Donors push coins into the back of our robot through this piece. It frames the slot and holds the top of the coin chute.

Datum: the slot's middle on the body's skin; s runs inward and down at 50 degrees, n square to it and upward. The body is 2.5 mm ABS in two halves, and you get its surface. The seam runs through the middle of an opening 10.4 mm wide, from n = -28.5 to 19.5. The piece goes in from inside.

Coins are 18 to 28.5 mm across and up to 3.2 mm thick. The chute's end is 10.5 mm wide and 36.8 mm high round a channel of 4.5 x 32 mm, centred on the slot, and begins at s = 14. It is pushed in from inside, then held by one 2.9 x 16 mm tapping screw driven from outside at n = -23.5, into a lug whose face is at s = 26. Children will poke at it. 50 a year.

Coins must find the slot easily and cross into the chute without catching. The throat is 4 x 32 mm, 0.8 mm more than the thickest coin. Its entry tapers, from nearly 6 mm wide at the skin, so a coin held roughly right slides in.

The shape is a slanted passage through a curved wall, which printing makes in one piece. ABS bonds to the body. A nose fills the opening and stands 1 mm proud. Behind it a block 28 mm wide is bonded to the inside of both halves and also ties the seam. A poke from outside pulls on that glue, so I give it roughly 1,000 mm².

From s = 14 to 26 a socket takes the chute with 0.2 mm of play a side, and its mouth is chamfered 0.8 mm to lead it in. The screw's head drops down a 6 mm bore and seats on the last 7 mm, leaving 9 mm of thread for the chute's lug.

CAD program (build123d, mm):

```python
"""Slot bezel."""

import functools
import math
from build123d import *

FLOOR_GAP = 13
BODY_TOP = 335
BODY_FAN = 22  # the sections fan forward from level to this angle
BODY_BACK = (-83, -135, -129, -175, -116, -66)
BODY_FRONT = (151, 154, 159, 146, 121, 99)
BODY_HALF = (121, 123, 134, 119, 98, 79)
BODY_FULL_BACK, BODY_FULL_FRONT = (3.7, 3.1, 3.5, 2.1), (3.2, 5.1, 2.9, 1.9)  # 2 is an ellipse, 5 nearly square
DRAFT = 1.5  # each half leans in from the seam
WALL, BOND = 2.5, 0.1  # formed wall and bond line
CLEAR = 3.4
SLOT_Z = 297
SLOT = (4, 32)  # passes coins to 28.5 across and 3.2 thick
BEZEL_WIDE, BEZEL_SPAN = 10.4, (-28.5, 19.5)  # its nose in the shell; the span is measured from the middle of the slot
BEZEL_BACK = 28
CHUTE_SLOPE = 50
CHANNEL = (4.5, 32)
CHUTE_T = 3
CHUTE_RIB = 2.4
CHUTE_START = 14
BEZEL_FACE = 26
CHUTE_EDGE, CHUTE_SIDE = CHANNEL[1] / 2 + CHUTE_RIB, CHANNEL[0] / 2 + CHUTE_T
CHUTE_FIX = (0, -23.5)  # one screw from outside, under the slot
FIX_GRIP, FIX_BORE = 7, 6


def blend(controls, u):
    n = len(controls) - 1
    return sum(math.comb(n, i) * u**i * (1 - u) ** (n - i) * value for i, value in enumerate(controls))


def oval(back, front, half, full_back, full_front, turn, lean=0.0):
    """The point of a rounded oblong that lies at that turn (radians) from its nose."""
    c, s = math.cos(turn), math.sin(turn)
    n = (full_back + full_front) / 2 + (full_front - full_back) / 2 * c
    r = (abs(c) ** n + abs(s) ** n) ** (-1 / n)
    return (back + front) / 2 + ((front - back) / 2 - lean * half * r * s) * r * c, half * r * s


def fan(u):
    return math.radians(BODY_FAN) * u * abs(u)


def body_at(u, turn):
    sizes = (blend(c, u) for c in (BODY_BACK, BODY_FRONT, BODY_HALF, BODY_FULL_BACK, BODY_FULL_FRONT))
    x, y = oval(*sizes, turn, math.tan(math.radians(DRAFT)))
    return Vector(x * math.cos(fan(u)), y, FLOOR_GAP + (BODY_TOP - FLOOR_GAP) * u - x * math.sin(fan(u)))


def outward(surface, u, turn, step=1e-4):
    return (surface(u, turn + step) - surface(u, turn - step)).cross(surface(u + step, turn) - surface(u - step, turn)).normalized()


def body_point(u, turn, inset=0.0):
    """The point that lies inset under the body's skin, in the plane of section u."""
    normal, axis = outward(body_at, u, turn), Vector(math.sin(fan(u)), 0, math.cos(fan(u)))
    level = normal - axis * normal.dot(axis)
    return body_at(u, turn) - level * (inset / level.dot(level))


def spline(points, closed=False):
    return Edge.make_spline(points, periodic=closed, parameters=list(range(len(points) + closed)))


def steps(first, last, count):
    return [first + (last - first) * k / count for k in range(count + 1)]


def half_rib(u, inset):
    points = [body_point(u, turn, inset) for turn in steps(0, math.pi, 24)]
    points[0].Y = points[-1].Y = 0
    return points


@functools.cache
def body(inset, low, high):
    """The whole egg between two sections."""
    ribs = [half_rib(u, inset) for u in steps(low, high, max(4, round(14 * (high - low))))]
    return Solid.make_loft([Wire([spline(rib), spline([Vector(p.X, -p.Y, p.Z) for p in rib[::-1]])]) for rib in ribs])


def back_x(z):
    """Where the back's skin crosses the middle plane at that height."""
    low, high = 0.0, 1.0
    for _ in range(30):
        middle = (low + high) / 2
        low, high = (middle, high) if body_at(middle, math.pi).Z < z else (low, middle)
    return body_at(low, math.pi).X


def slab(x, y, z, mode=Mode.ADD):
    """A block between two values on each axis."""
    with Locations((min(x), min(y), min(z))):
        Box(*(abs(b - a) for a, b in (x, y, z)), align=Align.MIN, mode=mode)


UP = (Align.CENTER, Align.CENTER, Align.MIN)
DOWN = (Align.CENTER, Align.CENTER, Align.MAX)
CUT = Mode.SUBTRACT
SLOT_AT = Pos(round(back_x(SLOT_Z)), 0, SLOT_Z)
SLOPE = Rot(0, CHUTE_SLOPE, 0)
CHUTE = SLOT_AT * SLOPE  # x runs down the chute


def along_x(x, at):
    return Pos(x, *at) * Rot(0, 90, 0)


def either_side(size, middle=0):
    return middle - size / 2, middle + size / 2


to_chute = CHUTE.inverse()
with BuildPart() as bezel:
    slab((-BEZEL_FACE, BEZEL_FACE), either_side(BEZEL_WIDE - 2 * BOND), (BEZEL_SPAN[0] + BOND, BEZEL_SPAN[1] - BOND))
    add(to_chute * body(-1, 0.6, 1.0), mode=Mode.INTERSECT)
    with BuildPart():
        slab((-30, BEZEL_FACE), either_side(BEZEL_BACK), (BEZEL_SPAN[0] - 3, BEZEL_SPAN[1] + 3))
        add(to_chute * body(WALL + BOND, 0.6, 1.0), mode=Mode.INTERSECT)
    Box(60, *SLOT, mode=CUT)
    with BuildSketch(Plane.YZ.offset(-12)):  # bevelled entry
        Rectangle(SLOT[0] + 3.6, SLOT[1] + 3)
    with BuildSketch(Plane.YZ.offset(CHUTE_START - 2)):
        Rectangle(*SLOT)
    loft(mode=CUT)
    slab((CHUTE_START, BEZEL_FACE), (-CHUTE_SIDE - 0.2, CHUTE_SIDE + 0.2), (-CHUTE_EDGE - 0.2, CHUTE_EDGE + 0.2), CUT)
    chamfer(bezel.faces().sort_by(Axis.X)[-1].inner_wires()[0].edges(), 0.8)
    with Locations(along_x(BEZEL_FACE - FIX_GRIP, CHUTE_FIX)):
        Cylinder(CLEAR / 2, FIX_GRIP, align=UP, mode=CUT)
        Cylinder(FIX_BORE / 2, BEZEL_FACE, align=DOWN, mode=CUT)

result = bezel.part
```
